- Two hollow shafts in a robot's wrist drive meet end to end, 2 mm apart. This part joins them so that they run as one.
- Both shaft ends are alike. Counting back from the gap: 15 mm of involute spline (module 1, 30 teeth, 32 mm over the tips), a 12 mm neck of 27 mm, then a ground land, 33.02 mm across and 12 mm long.
- The lands must hold the shafts in line; the splines only turn them.
- The narrowest bore round the joint is 42 mm, and it turns at another speed.
- Torque: 34 N m at peak, in both directions. Speed: 3,150 rpm.
- It is assembled once, on a bench, and runs in grease.
- Quantity: 1,500 a year.

Centring and torque are kept apart. The sleeve is 80 mm long and has a 33 mm pilot, 12 mm deep, at each end. Both pilots press on the shafts' lands with 0.02 mm and are ground in line. The spline between them has 0.05 mm of play on each flank, so it can't fight the pilots.

The outside is 39 mm, 1.5 mm clear of the bore round it. That leaves a 3 mm wall over the pilots, and 42CrMo4 suits so thin a wall.

The piece is turned from tube, and the spline is broached. Its grooves reach 32.5 mm, less than the pilots' 33 mm, so the broach passes straight through.

The teeth are lightly loaded: 34 N m at 15 mm radius is 2.3 kN, over 30 flanks of about 15 × 2 mm, or 2.5 MPa.

The part in CadQuery (millimetres):

```python
"""Spline muff. One end lies on z = 0, and the gap between the shafts is at z = 39 to 41."""

import math
import cadquery as cq

CHAMFER = 0.5


def polar(radius, angle):
    return radius * math.cos(math.radians(angle)), radius * math.sin(math.radians(angle))


def evenly(count, first=0):
    return [first + 360 * k / count for k in range(count)]


SPLINE_MODULE, SPLINE_TEETH, SPLINE_D, SPLINE_MINOR, SPLINE_PLAY = 1, 30, 32, 28, 0.05
BACKLASH, PRESSURE_ANGLE = 0.08, 20  # the shaft's teeth are thinner by half of the first, in modules; the spline's play comes on top
MUFF_D, MUFF_LENGTH = 39, 80
PILOT_D, PILOT_LENGTH = 33, 12


def tooth_flank(module, teeth):
    """(radius, half angle) at the foot, middle and tip of an involute flank."""
    pitch = module * teeth / 2
    base, root, tip = pitch * math.cos(math.radians(PRESSURE_ANGLE)), pitch - 1.25 * module, pitch + module
    roll = lambda r: math.tan(math.acos(base / r)) - math.acos(base / r)
    half = lambda r: math.degrees((math.pi - BACKLASH) * module / (4 * pitch) + roll(pitch) - roll(r))
    foot = max(base, root + 0.35 * module)
    return [(r, half(r)) for r in (foot, (foot + tip) / 2, tip)]


def spline_bore(major, z0, z1):
    """The teeth of a hub, whose grooves reach the diameter `major`."""
    foot, middle, (_, tip) = tooth_flank(SPLINE_MODULE, SPLINE_TEETH)
    flank = [(r, half + math.degrees(SPLINE_PLAY / r)) for r, half in (foot, middle, (major / 2, tip))]
    corners = [polar(r, tooth + way * half) for tooth in evenly(SPLINE_TEETH) for way in (-1, 1) for r, half in flank[::-way]]
    return cq.Workplane("XY", origin=(0, 0, z0)).polyline(corners).close().extrude(z1 - z0)


body = (
    cq.Workplane("XY")
    .circle(MUFF_D / 2)
    .circle(SPLINE_MINOR / 2)
    .extrude(MUFF_LENGTH)
    .faces(">Z").workplane().hole(PILOT_D, PILOT_LENGTH)
    .faces("<Z").workplane().hole(PILOT_D, PILOT_LENGTH)
    .edges(cq.selectors.RadiusNthSelector(0)).chamfer(CHAMFER)
    .faces("<Z or >Z").edges().chamfer(CHAMFER)
)

result = body.cut(spline_bore(SPLINE_D + SPLINE_MODULE / 2, PILOT_LENGTH, MUFF_LENGTH - PILOT_LENGTH))
```
